This part is the skeleton of an artificial hand's fingers, 200 a year. The origin is the knuckle pivot, a 5 mm pin between frame faces at z = ±17.5; x runs forward, y to the back of the hand. It turns 39 degrees open and there must land on both frame cheeks, about 10 mm from the pivot.

Two links, 3 mm thick with 4 mm eyes, join it: one at (-8.5, -13.6), z = -12.8 to -9.8, with 340 N; the other at (-12, -1), z = 8.8 to 11.8, with 435 N. Soft index and middle fingers, centred at z = 25 and 10, need stiff cores curving to about (49, -42). Two 3 mm spring wires for the other fingers start near (5.5, 0) at z = -7.5 and -23.5. A 10 kg bag hangs at (38, -36), and the index tip takes a 100 N knock. Sweat may seep in.

Two curved fingers, a hub, a cross bar and two forks point in different directions, so the block is investment-cast in A356-T6. Only the holes and threads are finished in a jig.

The hub is 11 mm across and ends 0.3 mm short of each frame face. Its 7 mm bore takes a lined bush at each end. Each link sits between two 3 mm prongs with 0.3 mm of play, so its pin is held on both sides and does not bend like a peg.

A 9 mm bar crosses all four fingers. It carries the finger cores, takes the wires in 3.1 mm holes, clamped by M3 set screws, and also lands on the cheeks as the open stop.

The cores are oval and taper toward the tips. The index core is 5.4 by 6.4 mm where the knock acts 22 mm away: 2.17 N m over 18.3 mm³ gives about 118 MPa. The casting yields near 170, so this is the place to test.

The part in FreeCAD (millimetres):

```python
"""Finger block. The knuckle pivot, which is the brief's origin, lies here at x = 67, y = 10; the axes point the same way."""

import math
import FreeCAD as App
import Part
from FreeCAD import Vector

M3 = 3
CHAMFER, PIN_CHAMFER = 0.4, 0.3
KNUCKLE = (67, 10)
SHEET = 2.5
CHEEK = 17.5
PIVOT_BUSH_OD = 7
HUB_R = 5.5
END_PLAY = 0.3
PULLEY_LOW = -9.5
LEVER_R, LEVER_ANGLE, LUG_R = 16, 238, 4
CROSS_R = 12
CROSS_FINGER_ANGLE = 185
CROSS_LUG = (3, 8.5)
LINK_T = 3
LINK_PLAY = 0.3
LINK_PIN_D = 4
PRONG_T = 3  # the finger block holds each link in a fork, on a loose pin between head and clip
BAR, BAR_R, BAR_ENDS, BAR_END_R, BAR_WEB = (77, 10.5), 4.5, (-28, 29.5), 2, 7  # across the knuckles
INDEX_BONE = [(*BAR, 24, 4.2, 3.8), (90, 5.7, 26.7, 4, 3.6), (102, 0.6, 26.8, 3.2, 3.4), (110.7, -7.8, 25.9, 2.7, 3.2), (114.3, -19.5, 25, 2.4, 3), (115.8, -31.5, 24, 1.8, 2.4)]
MIDDLE_BONE = [(*BAR, 9.5, 4.2, 4), (90, 7.3, 9.5, 4.2, 3.8), (103, 3, 9.5, 3.8, 3.5), (113, -6, 9.5, 3, 3.2), (116.3, -19, 9.7, 2.6, 3), (118.3, -32.5, 10.2, 1.9, 2.4)]
BONE_TIP_R = 1.2
NIP = 1.4  # degrees by which the cores stand further shut than the soft fingers are moulded: about 1.6 at the tips
WIRE_D = 3
WIRE_HOLE = 3.1
WIRE_HOLE_L = 10
WIRE_FLAT = 0.4
WIRE_SCREW_AT = 4.5
WIRE_SCREW_L = 4
RING_WIRE, RING_WIRE_Z = [(72.5, 10), (110, 4), (121, -10), (123, -20)], -7.5
LITTLE_WIRE, LITTLE_WIRE_Z = [(72.5, 10.5), (105, 3), (112, -9.5)], -23.5


def polar(centre, radius, angle):
    return centre[0] + radius * math.cos(math.radians(angle)), centre[1] + radius * math.sin(math.radians(angle))


def heading(a, b):
    return math.degrees(math.atan2(b[1] - a[1], b[0] - a[0]))


def prongs(link_low):
    """The levels of a fork's two prongs, below and above its link."""
    return [(z, z + PRONG_T) for z in (link_low - LINK_PLAY - PRONG_T, link_low + LINK_T + LINK_PLAY)]


CHEEK_OUT = CHEEK + SHEET
HUB_END = CHEEK - END_PLAY
FORK_T = LINK_T + 2 * (LINK_PLAY + PRONG_T)
DRIVE_LOW, CROSS_LOW = PULLEY_LOW - LINK_PLAY - LINK_T, CROSS_LUG[1] + LINK_PLAY
LEVER_FORK = prongs(DRIVE_LOW)
CROSS_FORK = prongs(CROSS_LOW)
LEVER = polar(KNUCKLE, LEVER_R, LEVER_ANGLE)
CROSS_FINGER = polar(KNUCKLE, CROSS_R, CROSS_FINGER_ANGLE)
FORK_TOPS = [Vector(*LEVER, LEVER_FORK[1][1]), Vector(*CROSS_FINGER, CROSS_FORK[1][1])]
FINGER_SEATS = [(Vector(*KNUCKLE, HUB_END), PIVOT_BUSH_OD, 2 * CHEEK_OUT), *[(mouth, LINK_PIN_D, FORK_T + 3) for mouth in FORK_TOPS]]  # mouth, diameter, depth
WIRES = [App.Placement(Vector(*corners[0], z), App.Rotation(Vector(0, 0, 1), heading(*corners[:2]))) for corners, z in ((RING_WIRE, RING_WIRE_Z), (LITTLE_WIRE, LITTLE_WIRE_Z))]
WIRE_MOUTHS = [root * App.Placement(Vector(WIRE_HOLE_L, 0, 0), App.Rotation(Vector(0, 1, 0), 90)) for root in WIRES]
WIRE_SCREWS = [root * App.Placement(Vector(WIRE_SCREW_AT, WIRE_D / 2 - WIRE_FLAT + WIRE_SCREW_L, 0), App.Rotation(Vector(1, 0, 0), -90)) for root in WIRES]


def oval(plane, wide, high):
    """An ellipse whose seam lies below, whichever way it is longer."""
    turns = [polar((0, 0), 1, angle) for angle in range(-90, 270, 20)]
    curve = Part.BSplineCurve()
    curve.interpolate([plane.multVec(Vector(wide * c, high * s, 0)) for c, s in turns], PeriodicFlag=True)
    return Part.Wire([curve.toShape()])


def digit_planes(rows):
    """A plane across the digit at each row: x toward a finger's back or the thumb's pad, y along the knuckle's axis."""
    angles = [heading(rows[max(k - 1, 0)], rows[min(k + 1, len(rows) - 1)]) for k in range(len(rows))]
    return [
        App.Placement(
            Vector(*row[:3]),
            App.Rotation(Vector(*polar((0, 0), 1, a + 90), 0), Vector(0, 0, 1), Vector(*polar((0, 0), 1, a), 0), "ZXY"),
        )
        for row, a in zip(rows, angles)
    ]


def drilled(d, depth):
    """A blind hole down from z = 0, with the drill's point."""
    point = d / 2 * math.tan(math.radians(31))
    hole = Part.makeCylinder(d / 2, depth, Vector(0, 0, -depth))
    return hole.fuse(Part.makeCone(0, d / 2, point, Vector(0, 0, -depth - point)))


def seat(d, depth):
    """A reamed hole down from z = 0, with a lead-in."""
    hole = Part.makeCylinder(d / 2, depth - PIN_CHAMFER, Vector(0, 0, -depth))
    return hole.fuse(Part.makeCone(d / 2, d / 2 + PIN_CHAMFER, PIN_CHAMFER, Vector(0, 0, -PIN_CHAMFER)))


def between(a, ra, b, rb):
    """Two circles and what lies between them."""
    angle = heading(a, b)
    lean = math.degrees(math.acos((ra - rb) / math.dist(a, b)))
    a1, b1, b_end, b2, a2, a_end = [
        Vector(*polar(centre, r, turn), 0)
        for centre, r, turn in (
            (a, ra, angle - lean),
            (b, rb, angle - lean),
            (b, rb, angle),
            (b, rb, angle + lean),
            (a, ra, angle + lean),
            (a, ra, angle + 180),
        )
    ]
    outline = [Part.LineSegment(a1, b1), Part.Arc(b1, b_end, b2), Part.LineSegment(b2, a2), Part.Arc(a2, a_end, a1)]
    return Part.Face(Part.Wire([piece.toShape() for piece in outline]))


def bone(rows):
    sections = [oval(plane, *row[3:]) for row, plane in zip(rows, digit_planes(rows))]
    form = Part.makeLoft(sections, True, False, False, 8)
    tip = min([f for f in form.Faces if isinstance(f.Surface, Part.Plane)], key=lambda f: f.Area)
    return form.makeFillet(BONE_TIP_R, tip.Edges)


def nipped(rows, pivot, side):
    """A bone's sections as the shut hand holds it; side is the way that it closes."""
    return [(*polar(pivot, math.dist(pivot, row[:2]), heading(pivot, row) + side * NIP), *row[2:]) for row in rows]


def lug(pivot, pin, low, high):
    arm = between(pivot, HUB_R - CHAMFER, pin, LUG_R).translated(Vector(0, 0, low))
    return arm.extrude(Vector(0, 0, high - low))


def finger_casting():
    bar = Part.makeCylinder(BAR_R, BAR_ENDS[1] - BAR_ENDS[0], Vector(*BAR, BAR_ENDS[0]))
    bar = bar.makeFillet(BAR_END_R, [e for e in bar.Edges if isinstance(e.Curve, Part.Circle)])
    web = between(KNUCKLE, BAR_WEB / 2, BAR, BAR_WEB / 2).translated(Vector(0, 0, -HUB_END))
    web = web.extrude(Vector(0, 0, 2 * HUB_END))
    hub = Part.makeCylinder(HUB_R, 2 * HUB_END, Vector(*KNUCKLE, -HUB_END))
    casting = bar.multiFuse([web, hub]).removeSplitter()
    lugs = [lug(KNUCKLE, pin, *prong) for pin, fork in ((LEVER, LEVER_FORK), (CROSS_FINGER, CROSS_FORK)) for prong in fork]
    casting = casting.multiFuse(lugs).removeSplitter()
    bones = [bone(nipped(rows, KNUCKLE, -1)) for rows in (INDEX_BONE, MIDDLE_BONE)]
    return casting.multiFuse(bones).removeSplitter()


block = finger_casting()
for mouth, d, depth in FINGER_SEATS:
    block = block.cut(seat(d, depth).translated(mouth))
for mouth in WIRE_MOUTHS:
    block = block.cut(drilled(WIRE_HOLE, WIRE_HOLE_L).transformed(mouth.toMatrix()))
for mouth in WIRE_SCREWS:
    depth = WIRE_SCREW_L + WIRE_D / 2 - WIRE_FLAT
    hole = Part.makeCylinder(M3 / 2, 2 * depth, Vector(0, 0, -depth))
    block = block.cut(hole.transformed(mouth.toMatrix()))

result = block.removeSplitter()
Part.show(result)
```
